Please design the number ring for the tens, hundreds and thousands of a pipette's volume display: one design, three per pipette, 60,000 a year.

The rings run free on a 7 mm spindle, stacked 5.4 mm apart. Each shows ten figures, one at a time, through a slit 3.6 mm wide in a mask 7.7 mm in front of the axis. To count up, they turn clockwise, seen from above.

Pinions on an axis 8.4 mm behind the spindle's, opposite the slit, pass on the carries. They have 8 teeth, module 0.6, tip radius 3.0. Heights in mm from the ring's place in the stack:
- The pinion that drives the ring has all its teeth between 0.05 and 1.05.
- The pinion that the ring drives (none at the thousands) has four teeth, 90° apart, from 3.55 to 4.55, and all eight from there to 6.45.

Once a turn the ring must move its pinion on by a quarter turn. For the rest of the turn it must hold it still. Loads are light. Autoclaved at 121 °C.

Each carry has to move the next ring by exactly one figure, 36°. A quarter turn of the pinion is two teeth, so the ring needs 20. At module 0.6 their pitch radius is 6.0 mm, which with the pinion's 2.4 mm gives the 8.4 mm between axes.

The ring is built in layers:
- At the bottom, the 20-tooth gear, 1.2 mm high.
- Then the drum for the figures, 14.8 mm across and 2.3 mm high, with ten shallow ticks. The figures lie 4.65 mm apart, so the 3.6 mm slit shows one. Ticks alone would give no reading, so the figures are pad-printed on the black drum in white two-part ink. It is baked on after a plasma treatment, because ink holds poorly on bare PPS and must stand the steam. Each figure is upright, 1.2 mm wide and 1.9 mm high, and starts 0.2 mm to the right of its tick. It ends 1.55 mm from the tick's middle; the slit's edge is at 1.8 mm, which leaves 0.25 mm for the ring's play. The figures rise to the right, with 9 and 0 at the two ticks opposite the notch, so that the carry falls between them.
- On top, a locking disc of 6.4 mm radius. Two of the pinion's four low teeth straddle it and cannot turn. One 18° notch, with a tooth at each side, lets one of them through and moves the pinion on.

The bore is 7.1 mm, so that the spindle can turn inside. PPS-GF40 holds these small teeth to size through steam. The drum is the widest layer, so the mould parts round it without slides.

CAD program (CadQuery, mm):

```python
"""Counter ring."""

from math import cos, radians, sin
import cadquery as cq

SPINDLE_D = 7
JOURNAL = SPINDLE_D / 2 + 0.05
RING_R = 7.4
RING_L = 5.3
GEAR_TOP = 1.2
DRUM_TOP = 3.5
DISC_TOP = 4.4
RING_GEAR = (20, 5.2, [(5, 0.53), (5.6, 0.5), (6, 0.41), (6.4, 0.23)])  # module 0.6


def wedge(z, height, half_angle, toward=-90):
    """A sector about the axis, reaching past the ring."""
    corners = [(30 * cos(radians(toward + a)), 30 * sin(radians(toward + a))) for a in (-half_angle, 0, half_angle)]
    return cq.Workplane("XY", origin=(0, 0, z)).polyline([(0, 0), *corners]).close().extrude(height)


def gear(z, height, teeth, root, tooth, angles=None):
    """A disc with its teeth, or with those at the given angles. A wheel has a gap toward its pinion, which has a tooth there."""
    plane = cq.Workplane("XY", origin=(0, 0, z))
    body = plane.circle(root).extrude(height)
    single = plane.polyline([(r, -w) for r, w in tooth] + tooth[::-1]).close().extrude(height)
    for angle in angles or spaced(teeth, 180 / teeth if root > JOURNAL else 0):
        body = body.union(single.rotate((0, 0, 0), (0, 0, 1), angle))
    return body


def spaced(count, first=0):
    return [first + k * 360 / count for k in range(count)]


figures = 10
driven = RING_GEAR
carries = 1
carrier = RING_GEAR

teeth, _, tooth = carrier
step = 360 / teeth
notches = spaced(carries, 90 - step)

# The figures are printed to the right of their ticks: 0 at -90 degrees, 1 at -54, and so on to 9 at 234
drum = (
    cq.Workplane("XY", origin=(0, 0, GEAR_TOP))
    .circle(RING_R)
    .extrude(DRUM_TOP - GEAR_TOP)
    .polarArray(RING_R, -90, 360, figures)
    .rect(0.4, 0.3)
    .cutThruAll()
)

disc = cq.Workplane("XY", origin=(0, 0, DRUM_TOP)).circle(tooth[-1][0]).extrude(DISC_TOP - DRUM_TOP)
for angle in notches:
    disc = disc.cut(wedge(DRUM_TOP, DISC_TOP - DRUM_TOP, step / 2, angle))

carry_angles = [angle + side * step / 2 for angle in notches for side in (-1, 1)]
ring = (
    gear(0, GEAR_TOP, *driven)
    .union(drum)
    .union(disc)
    .union(gear(DRUM_TOP, RING_L - DRUM_TOP, *carrier, carry_angles))
    .cut(cq.Workplane("XY").circle(JOURNAL).extrude(RING_L))
)

result = ring
```
